A sliding door leaf on a shuttle hangs from two carriages that run on a rail overhead. Design the piece that joins the carriages to the leaf's upright steel bracket; 40 a year. Measure along the rail from the middle of the doorway. The bracket's face is square to the rail at 28, and the carriages' centres are at 75 and 165. Each carriage is 44 mm wide and has four M5 threads underneath, 36 apart along the rail and 32 across, 7 deep. The leaf weighs about 23 kg, with its centre of mass 170 along and 390 outboard of the rail. A drive nut 46 mm across sits on an axis 55 inboard of the rail, level with this piece. The leaf slides 450 to open, and the piece then passes the drive screw's fixed end blocks, which stand from 540 on, 56 mm wide on the same axis and level with it too.

The leaf hangs well outboard, so the piece is twisted more than it is bent: 226 N × 390 mm is 88 N m. A flat plate 50 × 15 mm takes that with about 29 MPa of shear. Bending at the bracket is 226 × 142 mm, some 14 MPa. Plate of S355 is chosen, which welds well to the steel bracket.

The plate runs from the bracket's face at 28 to 193, so it covers the seats of both carriages. It is 25 mm wide on the inboard side throughout, which leaves 7 mm to the drive nut, but only 2 mm to the screw's end blocks as the leaf opens (55 − 28 − 25), so this side must not grow. Only the outboard side widens, to 35 at the root, for a 60 mm weld; it tapers back within 30 mm.

Eight 5.5 mm holes take M5 × 20 screws from below; through 15 mm of plate they reach 5 mm into the threads. Outline by laser, holes drilled in a jig.

The part in CadQuery (millimetres):

```python
"""Leaf carrier."""

import cadquery as cq

DOOR_GAP = 6
HANGER = 10
HANGER_Y = DOOR_GAP / 2
CARRIAGE_BOLTS = [(i * 18, k * 16) for i in (-1, 1) for k in (-1, 1)]
CARRIAGE_YS = (75, 165)
BRACKET = 15
LINK_Y = HANGER_Y + HANGER + BRACKET

CARRIER = 15
CARRIER_BOLTS = [(x, centre + y) for centre in CARRIAGE_YS for y, x in CARRIAGE_BOLTS]

root, tip = LINK_Y, CARRIAGE_YS[-1] + 28

result = (
    cq.Workplane("XY")
    .polyline([(-25, root), (35, root), (35, root + 10), (25, root + 30), (25, tip), (-25, tip)])
    .close()
    .extrude(CARRIER)
    .edges("|Z and >Y")
    .fillet(5)
    .faces(">Z")
    .workplane(origin=(0, 0, CARRIER))
    .pushPoints(CARRIER_BOLTS)
    .hole(5.5)
)
```
